We need the end cap of an air cylinder whose steel barrel is 324 mm outside and 304 mm inside, sealed for good against 15.5 bar. A valve with a G1/2 stem 15 mm long screws into its middle, a valve deck 100 mm wide has to be carried on its upper edge, running back over the barrel without touching it, and on some caps two steel tabs 50 mm wide are welded to the outer face from 150 mm off the axis outward. Other parts of the machine begin 185 mm from the axis; 60 caps a year, used outdoors.

A flat plate is the cheapest cap at 60 a year, and S355 welds straight to the barrel. At 15.5 bar a 25 mm plate, taken as simply supported, bends with 1.24 x 1.55 x 152² / 25² = 71 MPa. The hole in the middle roughly doubles that beside it, still well under the yield of 345 MPa that S355 has at this thickness. The same 25 mm gives the valve's 15 mm stem its full thread.

The disc is laser-cut to 352 mm, so it stands 14 mm outside the barrel. Except at the deck's flat, that step takes the fillet weld, and it gives the tabs 26 mm to sit on. It stays 9 mm inside the neighbours.

A flat is cut at 165 mm from the axis. A deck lying on it passes 3 mm over the barrel. The step for the weld is only 3 mm there too, and a fillet fit for the barrel's 10 mm wall would stand above the flat and lift the deck. The barrel's designer is therefore asked for a 7 mm bevel at 45 degrees round the outside of the end that meets the cap, so that the weld lies in the wall; under the deck it is ground to stay below the flat. The cap itself needs no groove. Two M8 threads, 60 mm apart in the middle of the plate's thickness, hold the deck.

The part in CadQuery (millimetres):

```python
"""Cylinder cap. Z runs outward along the barrel's axis from the cap's inner face, and X points up, to the deck's flat."""

import math
import cadquery as cq

CAP_R, CAP_T, CAP_FLAT, DECK_SCREW_Y = 176, 25, 165, 30
G12 = (20.96, 1.814)
MINUS_X = (-1, 0, 0)


def blind_hole(start, along, d, length, drill_d, drill_l, point=140):
    """A tapped or reamed length, and the drilled hole with its point beyond it."""
    tip = drill_d / 2 / math.tan(math.radians(point / 2))
    return (
        cq.Workplane(cq.Plane(origin=start, xDir=along, normal=(0, 0, 1)))
        .polyline([(0, 0), (0, d / 2), (length, d / 2), (length, drill_d / 2), (drill_l, drill_d / 2), (drill_l + tip, 0)])
        .close()
        .revolve(360, (0, 0, 0), (1, 0, 0))
    )


def make_cylinder_cap():
    part = (
        cq.Workplane("XY")
        .circle(CAP_R)
        .circle(G12[0] / 2)
        .extrude(CAP_T)
        .cut(cq.Workplane("XY").center(CAP_FLAT + CAP_R / 2, 0).rect(CAP_R, 2 * CAP_R).extrude(CAP_T))
    )
    for y in (-DECK_SCREW_Y, DECK_SCREW_Y):
        part = part.cut(blind_hole((CAP_FLAT, y, CAP_T / 2), MINUS_X, 8, 15, 6.8, 20))
    return part


result = make_cylinder_cap()
```
